Design the block that fixes a robot's leg to its side rail. Datum: centre of the face that carries the leg, z toward the leg, y along the rail, +x the upper side.

The leg begins with a 90 mm disc, held by 3 mm thread-forming screws that enter 7 mm, on a 72 mm circle at 57°, 180° and 303° from +x. Its motor's lead comes through a 38 mm opening with a 20 mm wide notch that ends at x = -30. Two more flat leads arrive at x = 27 to 30, y = 0. All three must leave at the lower side.

The rail is 40 × 20 mm profile, its wide side parallel to the face, with slots for M4 nuts in the middle of its narrow sides.

Worst load is 37 N at the foot, which tilts the face with 5 N m and presses +x down. The motor may warm the face to 50 °C. Six a year.

A disc 90 mm across and 30 mm thick matches the leg's plate and leaves 10 mm between face and rail. Two leg screws stand over the edge of the rail's channel, and their 9 mm pilot holes need that thickness. The tilt pulls mainly on the screw at 180°: 5 N m over 81 mm to the far rim is about 62 N.

The rail lies in an open channel, 40.2 mm wide and 20 mm deep. Three M4 screws go through the cheeks into its slots: one above, and two below at y = ±25. Counterbores leave 10 mm of cheek under each washer.

The leads' opening runs on through the block, and its notch passes beside the rail. A groove brings the two other leads across to it, and a 22 mm wide notch in the lower cheek lets all three out.

PETG suits the 50 °C, where PLA would creep under the screws. The block is printed on the leg's face with the channel upward.

CAD program (build123d, mm):

```python
"""Hip. The face that carries the leg lies on z = 0, the upper cheek at +x; the rail runs along y."""

import math
from build123d import *

TUBE_D = 90
NOTCH_W = 20
NOTCH_R = 3
PLATE_CIRCLE = 72
PLATE_ANGLES = (57, 180, 303)  # two stand 3 degrees off the thirds, so that a plate goes on one way only
PILOT_D, PILOT_L, PILOT_MOUTH = 2.4, 8, 3.2  # for thread-forming screws
LEAD_IN = 0.8
KEYHOLE_D, KEYHOLE_REACH = 38, 30
DUCT_W, DUCT_DEPTH = 4.5, 3  # the leg's duct, in which the two flat leads arrive: along y and x
HORN_WEB_X = 27  # where that duct begins
M4_CLEAR = 4.5
RAIL_W = 40
RAIL_H = 20
RAIL_PLAY = 0.1  # a side
HIP_T = 30
HIP_BOLT_Y = 25
HIP_RECESS_D = 10
HIP_GROOVE = 9
CHEEK = 10  # printed solid under the head of a rail screw, which is tightened to 0.5 N m (13 MPa under its washer)
TUBE_R = TUBE_D / 2
DUCT_X = HORN_WEB_X + DUCT_DEPTH
HIP_AXIS = HIP_T - RAIL_H / 2  # hip's face to the rail's centre
CHEEK_X = RAIL_W / 2 + RAIL_PLAY + CHEEK
PLATE_HOLES = [(PLATE_CIRCLE / 2 * math.cos(math.radians(a)), PLATE_CIRCLE / 2 * math.sin(math.radians(a))) for a in PLATE_ANGLES]
HIP_BOLTS = ((1, 0), (-1, -HIP_BOLT_Y), (-1, HIP_BOLT_Y))  # cheek, place along the rail
DOWN = (Align.CENTER, Align.CENTER, Align.MAX)


def keyhole(d, reach):
    """A round opening with a notch for the leads, which ends at x = reach."""
    with BuildSketch() as opening:
        Circle(d / 2)
        with Locations((reach / 2, 0)):
            SlotOverall(abs(reach), NOTCH_W)
        fillet([v for v in opening.vertices() if v.Y and math.isclose(math.hypot(v.X, v.Y), d / 2) and v.X * reach > 0], NOTCH_R)
    return opening.sketch


with BuildPart() as hip:
    Cylinder(TUBE_R, HIP_T, align=DOWN)
    with Locations((0, 0, -HIP_AXIS)):
        Box(RAIL_W + 2 * RAIL_PLAY, TUBE_D, RAIL_H, mode=Mode.SUBTRACT)
    chamfer(hip.edges().group_by(Axis.Z)[0].filter_by(GeomType.LINE), LEAD_IN)
    extrude(keyhole(KEYHOLE_D, -KEYHOLE_REACH), amount=-HIP_T, mode=Mode.SUBTRACT)
    with BuildSketch(Plane.YZ):  # the leads' way out
        with Locations((0, -HIP_T)):
            RectangleRounded(NOTCH_W + 2, 2 * HIP_GROOVE, HIP_GROOVE - 1)
    extrude(amount=-TUBE_R, mode=Mode.SUBTRACT)
    with BuildSketch():  # from the leg's duct to the keyhole
        SlotOverall(2 * (DUCT_X + 2), DUCT_W + 2)
        split(bisect_by=Plane.YZ)
    extrude(amount=-HIP_GROOVE, mode=Mode.SUBTRACT)
    with Locations(*PLATE_HOLES):
        CounterSinkHole(PILOT_D / 2, PILOT_MOUTH / 2, PILOT_L + 1, 90)
    with Locations(*[Pos(cheek * TUBE_R, y, -HIP_AXIS) * Rot(0, cheek * 90, 0) for cheek, y in HIP_BOLTS]):
        CounterBoreHole(M4_CLEAR / 2, HIP_RECESS_D / 2, TUBE_R - CHEEK_X, TUBE_R - RAIL_W / 2)

result = hip.part
```
